On top of a servo drive sits its braking resistor, a flat block of 34 × 60 × 8 mm that gives off up to 20 W. Design the cover that holds and cools it. Origin: one corner of the 80.5 × 76.5 mm footprint; heights from the drive's aluminium top.

- M3 screws into the drive at (4.5, 17) and (76, 33.5).
- A plug hangs from the cover by two M3 screws at (21, 28) and (21, 69), its ears' upper face at 5.8 mm.
- A thin plastic tray closes the underside up to 11.5 mm. Its long walls, 73.4 mm apart inside, have windows 5.5 mm wide at x 11 and 70, from 3.5 to 7.5 mm high, to hold it on. A notch in each end, 12.4 mm wide and 10.7 mm deep, goes round the drive's screw.
- An M3 earth terminal is needed inside, near (9, 38.5).

Height limit 38 mm. No fan; damp wiping outside. It comes off with a screwdriver on site. 5,000 a year.

Twenty watts without a fan call for metal that spreads the heat, and the tabs, bosses and feet call for casting: A380, die-cast. The resistor is potted against the 2.5 mm roof, so its heat spreads over the whole top. The cover ends at 21.5 mm.

Two feet reach down through the tray to the drive. Each has 2 mm of wall on three sides of its screw and a 3 mm floor, so the screws clamp metal on metal, and some heat leaves that way too. The plastic tray carries no load.

The cover gets too hot to touch. At a steady 20 W its top and sides, 92 cm² at about 18 W/m²K, would alone settle some 120 K above the room; the feet lower that, but the drive under them is warm too. Bare, it would burn a hand without warning, so the middle of the roof bears a hot-surface sign (ISO 7010 W017), 25 mm high. It is a polyimide label with silicone adhesive, rated for 200 °C and stuck on after painting. Its seat is cast 0.3 mm deep, which keeps the cloth off the label's edge and leaves 2.2 mm of roof. The sign only warns: the cover must cool before anyone wipes or unscrews it.

Four stiff tabs hold the tray. Their 0.55 mm barbs snap into its windows while its thin walls spring; two slides in the die form the barbs.

Two bosses hang down to 5.8 mm for the plug. A third, for the earth, is spot-faced and left unpainted, and all three are tapped in one set-up.

The model, in FreeCAD:

```python
"""Resistor cover, in the drive's own axes: the brief's origin lies at (159, -62.5, 117)."""

import math
import FreeCAD as App
import Part
from FreeCAD import Vector

FLANGE = 70
STOCK = 0.5  # on cast faces that are machined
NEAR = -64
FAR = FLANGE / 2
RESISTOR_SOCKET = (180, -14)
EDGE_Z = 117
RESISTOR_X, RESISTOR_Y, RESISTOR_SEAM, RESISTOR_TOP = (159, 239.5), (-62.5, 14), 128.5, 138.5
RESISTOR_SCREWS, RESISTOR_NOTCH_W, RESISTOR_SEAT = [(163.5, -45.5), (235, -29)], 8, 120
SNAP_X, SNAP_W, SNAP_Z = (170, 229), 5.5, (120.5, 124.5)
SNAP_BARB, BASE_WALL = 0.55, 1.5
FOOT_WALL = 2
RESISTOR_STUD, RESISTOR_STUD_Z, STUD_THREAD = (168, -24), 130.4, 5.6  # earths the resistor's cover
RESISTOR_PLUG_Z = 122.8
RESISTOR_PLUG_EAR = 20.5
BOARD_THREAD = 7.2
SPOT_D = 9
SIGN_AT, SIGN_H, SIGN_R, SIGN_DEPTH = (199.25, -24.25), 25, 2, 0.3  # hot-surface label, ISO 7010 W017, in the middle of the roof
PITCH = {2.5: 0.45, 3: 0.5, 4: 0.7, 5: 0.8}
CLEAR = {2.5: 2.9, 3: 3.4, 4: 4.5}


def outline(points, z, inset=0):
    """A closed counter-clockwise outline at height z, moved inward by the inset; a third number gives that corner a radius."""
    corners = [Vector(p[0], p[1], z) for p in points]
    edges, stops = [], []
    for i, p in enumerate(points):
        a = (corners[i] - corners[i - 1]).normalize()
        b = (corners[(i + 1) % len(corners)] - corners[i]).normalize()
        inward = (Vector(-a.y, a.x, 0) + Vector(-b.y, b.x, 0)) * (1 / (1 + a.dot(b)))
        corner = corners[i] + inward * inset
        if len(p) > 2:
            turn = math.copysign(1, a.cross(b).z)
            r = p[2] - turn * inset  # hollow corners grow, the others shrink
            centre = corner + inward * (turn * r)
            length = r * math.tan(a.getAngle(b) / 2)
            middle = centre + (corner - centre).normalize() * r
            stops.append((corner - a * length, middle, corner + b * length))
        else:
            stops.append((corner, None, corner))
    for i, (start, middle, end) in enumerate(stops):
        edges.append(Part.LineSegment(stops[i - 1][2], start).toShape())
        if middle is not None:
            edges.append(Part.Arc(start, middle, end).toShape())
    return Part.Wire(edges)


def frame(u0, u1, v0, v1):
    return [(u0, v0), (u1, v0), (u1, v1), (u0, v1)]


def prism(points, start, end, taper):
    """The outline extruded along z from start to end, narrowing by the draft angle."""
    inset = abs(end - start) * math.tan(math.radians(taper))
    return Part.makeLoft([outline(points, start), outline(points, end, inset)], True, True)


def discs(points, d, start, end, taper):
    """Round pins from start to end, narrowing by the draft angle."""
    height = abs(end - start)
    r = d / 2 - height * math.tan(math.radians(taper))
    return [Part.makeCone(d / 2, r, height, Vector(x, y, start), Vector(0, 0, end - start)) for x, y in points]


def tap_depths(d, thread):
    """Core diameter and drilled depth under a blind thread."""
    return round(d - PITCH[d], 2 if d < 3 else 1), thread + 2 * PITCH[d]


def tapped(d, thread, point):
    """A blind tapped hole from the point upward, with the drill's point."""
    core, depth = tap_depths(d, thread)
    profile = [(0, -1), (d / 2, -1), (d / 2, thread), (core / 2, thread), (core / 2, depth), (0, depth + core / 2 * math.tan(math.radians(20))), (0, -1)]
    face = Part.Face(Part.makePolygon([Vector(r, 0, z) for r, z in profile]))
    return face.revolve(Vector(0, 0, 0), Vector(0, 0, 1), 360).translated(Vector(*point))


def beside(centre, du, dv=0):
    """Two points, one on either side."""
    return [(centre[0] + side * du, centre[1] + side * dv) for side in (-1, 1)]


def resistor_outline(inset=0, notch=RESISTOR_NOTCH_W):
    """With a notch at each end for the screws."""
    (x0, x1), (y0, y1), (front, rear) = RESISTOR_X, RESISTOR_Y, RESISTOR_SCREWS
    half = notch / 2 + inset
    x0, x1, y0, y1, r, lip = x0 + inset, x1 - inset, y0 + inset, y1 - inset, 4 - inset, 0.8
    return [(x0, y0, r), (x1, y0, r), (x1, rear[1] - half, lip), (rear[0] - half, rear[1] - half, half - 0.4), (rear[0] - half, rear[1] + half, half - 0.4), (x1, rear[1] + half, lip),
            (x1, y1, r), (x0, y1, r), (x0, front[1] + half, lip), (front[0] + half, front[1] + half, half - 0.4), (front[0] + half, front[1] - half, half - 0.4), (x0, front[1] - half, lip)]


def resistor_cover_room():
    return prism(resistor_outline(2.2), RESISTOR_SEAM, RESISTOR_TOP - 2.5, 2)


def snap_walls():
    """y of the tabs' outer faces, 0.2 inside the tray's long walls, and the way out."""
    return (RESISTOR_Y[0] + BASE_WALL + 0.2, -1), (RESISTOR_Y[1] - BASE_WALL - 0.2, 1)


def foot_outlines(half, end):
    """Round each of the resistor's screws; it ends so far within the module's outline."""
    outlines = []
    for (x, y), edge, way in zip(RESISTOR_SCREWS, RESISTOR_X, (1, -1)):
        x0, x1 = edge + way * end, x + way * half
        outlines.append([(x0, y - half), (x1, y - half, half - 0.4), (x1, y + half, half - 0.4), (x0, y + half)][::way])
    return outlines


def foot_openings():
    """The notches run on down to the screws' seats."""
    notches = [prism(points, RESISTOR_SEAM, RESISTOR_SEAT, 3) for points in foot_outlines(RESISTOR_NOTCH_W / 2, -3)]
    return notches + discs(RESISTOR_SCREWS, CLEAR[3] + 0.3, RESISTOR_SEAT, EDGE_Z, 3)


RESISTOR_PLUG_SCREWS = beside(RESISTOR_SOCKET, 0, RESISTOR_PLUG_EAR)


def sign_seat():
    """A sunk triangle, half a millimetre higher than the label; it points toward +y."""
    (x, y), height = SIGN_AT, SIGN_H + 0.5
    base, sharp = y - height / 2, height + SIGN_R  # rounding takes its radius off the tip
    half = sharp / math.sqrt(3)
    return prism([(x - half, base, SIGN_R), (x + half, base, SIGN_R), (x, base + sharp, SIGN_R)], RESISTOR_TOP, RESISTOR_TOP - SIGN_DEPTH, 10)


def resistor_casting():
    """The base's thin walls spring over four stiff tabs, whose barbs then stand in its windows."""
    tip = SNAP_Z[0] + 0.5
    tab = [(0, RESISTOR_TOP - 2), (0, SNAP_Z[1]), (SNAP_BARB, SNAP_Z[1]), (SNAP_BARB, SNAP_Z[1] - 1), (-0.1, tip), (-2.2, tip), (-2.7, RESISTOR_TOP - 2)]
    tabs = []
    for y, out in snap_walls():
        profile = Part.makePolygon([Vector(RESISTOR_X[0], y + out * u, z) for u, z in tab + tab[:1]])
        bar = Part.Face(profile).extrude(Vector(RESISTOR_X[1] - RESISTOR_X[0], 0, 0))
        for x in SNAP_X:
            tabs.append(bar.common(prism(frame(x - SNAP_W / 2, x + SNAP_W / 2, NEAR, FAR), RESISTOR_TOP, SNAP_Z[0], 1.2)))

    cover = prism(resistor_outline(), RESISTOR_SEAM, RESISTOR_TOP, 1)
    cover = cover.makeChamfer(0.4, [e for e in cover.Edges if e.BoundBox.ZMin > RESISTOR_TOP - 0.01])
    cover = cover.cut(resistor_cover_room())
    cover = cover.cut(sign_seat())
    cover = cover.fuse(tabs).removeSplitter()
    feet = [prism(points, RESISTOR_SEAM, EDGE_Z, 1.2) for points in foot_outlines(RESISTOR_NOTCH_W / 2 + FOOT_WALL, 0.9)]
    cover = cover.fuse(feet).removeSplitter()
    cover = cover.cut(foot_openings())
    bosses = discs([RESISTOR_STUD], 7.5, RESISTOR_TOP - 2, RESISTOR_STUD_Z - STOCK, 3)
    bosses += discs(RESISTOR_PLUG_SCREWS, 7.5, RESISTOR_TOP - 2, RESISTOR_PLUG_Z, 3)
    return cover.fuse(bosses).removeSplitter()


part = resistor_casting()
part = part.cut(Part.makeCylinder(SPOT_D / 2, 1, Vector(*RESISTOR_STUD, RESISTOR_STUD_Z - 1)))
part = part.cut(tapped(3, STUD_THREAD, (*RESISTOR_STUD, RESISTOR_STUD_Z)))
for p in RESISTOR_PLUG_SCREWS:
    part = part.cut(tapped(3, BOARD_THREAD, (*p, RESISTOR_PLUG_Z)))

result = part.removeSplitter()
Part.show(result)
```
